When a racing quadcopter lands upside down, the cover of its video antenna touches the ground first, and this is the upper half of that cover. It meets the lower half at a flat seam 32.6 mm across, over a centring lip 30.04 mm across and 1.5 mm high, and must clear thin copper leaves that reach 14 mm from the axis at 3.6 mm above the seam, 13.4 mm at 5.7 mm and 11.3 mm at 7.8 mm. The antenna works at 5.8 GHz, in sun and dew; 4,000 covers are made each year.

The cap has to be nearly invisible at 5.8 GHz, yet take knocks for the copper inside. A moulded ABS shell 1.2 mm thick does both, and it welds to a lower half of the same plastic. The weld is ultrasonic, and a plain flat seam would melt slowly and unevenly. So the seam face has a ridge all round that melts first, 0.5 mm wide and 0.25 mm high. The program draws the cap as moulded, with the ridge still whole.

Its shape follows the leaves. The inside is 30.2 mm across at the seam, which slips over the 30.04 mm lip. From 3 mm above the seam the side leans inward toward a 26 mm crown, as the leaves do, and passes them by roughly 0.4 mm at the closest. The same lean lets the shell leave its mould easily.

Above the seam the cap is 12 mm high, which puts its inner ceiling at least 2.7 mm above the leaves. A shoulder of 4.5 mm radius makes the craft roll off the dome instead of catching on an edge. The crown is level, inside and out. Even a shallow dish in it, 17.6 mm across and 0.8 mm deep, would face up without a drain and hold 0.14 ml of water over the leaves, and water is far from invisible at 5.8 GHz. Dew still wets a level crown, but no pool gathers there. How the shell stands repeated inverted landings is still to be tested.

The part in CadQuery (millimetres):

```python
"""Dome cap. Heights run from the ground under the craft, so the seam lies at z = 92."""

import cadquery as cq

DOME_D, DOME_SEAM, DOME_TOP, DOME_T, DOME_CROWN_D, DOME_SHOULDER_R = 32.6, 92, 104, 1.2, 26, 4.5
RIDGE_W, RIDGE_H = 0.5, 0.25  # melts in the ultrasonic weld


def rounded(corners):
    """A polygon through (x, y) or (x, y, corner radius)."""
    points = [c[:2] for c in corners]
    sketch = cq.Sketch().polygon(points + points[:1])
    for c in corners:
        if len(c) > 2:
            corner = cq.selectors.NearestToPointSelector((c[0], c[1], 0))
            sketch = sketch.vertices(corner).fillet(c[2]).reset()
    return sketch


def turned(corners):
    """A round piece, from the (radius, z) corners of its half section."""
    return cq.Workplane("XZ").placeSketch(rounded(corners)).revolve(360, (0, 0, 0), (0, 1, 0))


def dome_section(inset):
    r, crown, top = DOME_D / 2 - inset, DOME_CROWN_D / 2 - inset, DOME_TOP - inset
    return [(0, top), (crown, top, DOME_SHOULDER_R - inset), (r - 0.1, DOME_SEAM + 3, 8), (r, DOME_SEAM), (0, DOME_SEAM)]


def ridge_section():
    """Hangs from the middle of the seam face."""
    middle = (DOME_D - DOME_T) / 2
    return [(middle - RIDGE_W / 2, DOME_SEAM), (middle + RIDGE_W / 2, DOME_SEAM), (middle, DOME_SEAM - RIDGE_H)]


cap = (
    turned(dome_section(0))
    .cut(turned(dome_section(DOME_T)))
    .union(turned(ridge_section()))
)

result = cap
```
